Where the cable conduit enters and leaves a robot's hollow arm, something has to hold it down so that it doesn't chafe on the window's edge. Please design that support; we need 800 a year, two per robot.

Datum is midway between two M6 threads, 60 mm apart, in the tops of two cast posts. The conduit is 30 mm thick and crosses the line between the posts at right angles, over the datum. It is held by one nylon tie, 4.8 mm wide. The space between the posts is open below. The window leaves 80 mm along the line of the threads. Allow for a 100 N snatch away from the posts. One M6 screw also holds an earth terminal, so the surface there must conduct. Shop air, some spatter.

A flat bar across the two posts does the job, since the tie can pass underneath. It is cut by laser from 3 mm S235, 18 × 74 mm, which fits the 80 mm window. The ends have 8 mm corners, and tumbling takes off the burrs that would cut the tie.

Two 6 × 5 mm windows, 10.5 mm each side of the middle, take the 4.8 mm tie. They lie inside the conduit's 30 mm width, so the tie wraps well round it and pulls it down onto the bar.

The weakest section is at a window, where 12 mm of width remain. A 100 N snatch gives 50 × 22 = 1100 N mm there, over 18 mm³, or about 60 MPa. Zinc plating keeps rust off and, unlike paint, lets the earth terminal make contact. The screw holes are 6.6 mm.

CAD program (FreeCAD, mm):

```python
"""Conduit bar."""

import FreeCAD as App
import Part
from FreeCAD import Vector

CLEAR = {3: 3.4, 4: 4.5, 5: 5.5, 6: 6.6, 8: 9, 10: 11, 12: 13.5, 14: 15.5, 16: 18}


def grid(xs, ys):
    return [(x, y) for x in xs for y in ys]


def oblong(x0, x1, y0, y1, r, t):
    box = Part.makeBox(x1 - x0, y1 - y0, t, Vector(x0, y0, 0))
    return box.makeFillet(r, [e for e in box.Edges if e.BoundBox.ZLength > t / 2])


SADDLE_SPAN = 60
BAR_T = 3
TIE_X = 10.5


def holes_in_sheet(t, *sets):
    """Laser-cut holes: (diameter, places) for each set."""
    return [Part.makeCylinder(d / 2, t, Vector(x, y, 0)) for d, places in sets for x, y in places]


def make_conduit_bar():
    """Carries the conduit, which is tied to it."""
    bar = oblong(-9, 9, -SADDLE_SPAN / 2 - 7, SADDLE_SPAN / 2 + 7, 8, BAR_T)
    for y in (-TIE_X, TIE_X):
        bar = bar.cut(oblong(-3, 3, y - 2.5, y + 2.5, 1, BAR_T))
    return bar.cut(holes_in_sheet(BAR_T, (CLEAR[6], grid((0,), (-SADDLE_SPAN / 2, SADDLE_SPAN / 2)))))


result = make_conduit_bar()
Part.show(result)
```
